Design the blade of a two-bladed folding propeller that turns anticlockwise, seen from above, on a small camera aircraft.

- It swings freely on a 2.5 mm steel pin, 8.3 mm from the shaft's axis, in a gap 3.4 mm high. A 6 mm post stands on the shaft's axis in the same gap.
- The tip must stay within 107 mm of the shaft's axis; seen from above, the next rotor begins just beyond.
- Two blades together lift 1.8 N in hover at about 5,500 rpm, and 4.9 N at 9,000 rpm. In hover the air passes the disc at about 4.7 m/s.
- It folds back by hand, and spinning throws it out.
- Grass, sand and light knocks.
- 1,600,000 a year.

At 9,000 rpm the blade pulls outward far harder than it lifts: about 3 g at 48 mm gives 130 N on the pin. The cuff is therefore a full 3 mm thick and 8.8 mm wide round a 2.6 mm hole, and its net section sees about 7 MPa. It has 0.2 mm free above and below in the hub, and clears the centre post by 0.9 mm.

The tip lies 105.5 mm from the shaft. A pitch of 76 mm advances 7 m/s at 5,500 rpm, against the 4.7 m/s of the air. The twist follows from it: about 18° at 36 mm from the shaft and 6.5° at the tip.

The pitch alone doesn't give the lift. At 79 mm from the shaft the blade stands at 8.7° and the air comes at 5.9°, which leaves 2.8°. With sections arched by only about 2% of the chord, that would give a lift coefficient of about 0.5, and 1.8 N takes 0.8. With less lift the air would slow too, to about 4.1 m/s, and two blades would settle at about 1.4 N at 5,500 rpm and 3.7 N at 9,000, a quarter short. The middle of each section from 28 mm off the pin to the tip is therefore raised by 0.5 mm, top and underside alike, for an arch of about 5%. Each 1% of arch counts like 1° more, so the blade works at about 7.8°, and at 0.105 a degree that gives 0.82. The 4.9 N at 9,000 rpm take 0.81, so by this estimate both lifts are reached, with little to spare.

The chord is widest, 21 mm, at 28 mm from the pin and falls to 10.7 mm at the tip. Thickness falls from 2.1 to 1.15 mm, which keeps mass away from the tip. The edges are 0.6 mm thick so that the mould fills and sand doesn't chip them. PA6-GF30 gives the stiffness for so thin a section.

CAD program (CadQuery, mm):

```python
"""Blade CCW. Origin on its pin, in the middle of the cuff."""

import math
import cadquery as cq

CUFF = 3
BLADE_PIVOT = 8.3
PIN_D = 2.5
PROP_D = 211
PROP_PITCH = 76
ARCH = 0.5  # how far the middle of each section is raised, from the widest one to the tip
BLADE = [(7, -3.2, 3.2, 2.0), (17, -9.2, 5.7, 2.2), (28, -14, 7, 2.1), (62, -10.3, 5.9, 1.5), (PROP_D / 2 - BLADE_PIVOT, -6.4, 4.3, 1.15)]  # span, trailing edge, leading edge, thickness


def blade_chord(row):
    """Trailing and leading edge of one section, set to the propeller's pitch."""
    x, trail, lead, _ = row
    slope = PROP_PITCH / (2 * math.pi * (x + BLADE_PIVOT)) * min(1, (x / BLADE[2][0]) ** 1.6)
    return cq.Vector(x, trail, slope * trail), cq.Vector(x, lead, slope * lead)


sections, land = [], cq.Vector(0, 0, 0.3)
for row in BLADE:
    trail, lead = blade_chord(row)
    arch = cq.Vector(0, 0, ARCH if row[0] >= BLADE[2][0] else 0)
    crest, thick = trail + (lead - trail) * 0.6 + arch, row[3]
    over = cq.Edge.makeSpline([trail + land, crest + cq.Vector(0, 0, thick - 0.45), lead + land])
    under = cq.Edge.makeSpline([lead - land, crest + cq.Vector(0, 0, -0.45), trail - land])
    sections.append(cq.Wire.assembleEdges([over, cq.Edge.makeLine(lead + land, lead - land), under, cq.Edge.makeLine(trail - land, trail + land)]))

cuff = (
    cq.Workplane("XY", origin=(0, 0, -CUFF / 2))
    .moveTo(0, -4.4)
    .lineTo(7, -4.4)
    .lineTo(21, 0)
    .lineTo(7, 4.4)
    .lineTo(0, 4.4)
    .tangentArcPoint((-4.4, 0), relative=False)
    .tangentArcPoint((0, -4.4), relative=False)
    .close()
    .extrude(CUFF)
    .edges(cq.selectors.BoxSelector((6, -5, -1), (8, 5, 1)))
    .fillet(9)
    .edges("|Z and >X")
    .fillet(1.8)
    .faces(">Z")
    .workplane(origin=(0, 0, 0))
    .hole(PIN_D + 0.1)
)

result = (
    cq.Workplane(obj=cq.Solid.makeLoft(sections[:3]))
    .union(cq.Workplane(obj=cq.Solid.makeLoft(sections[2:])))
    .union(cuff)
)
```
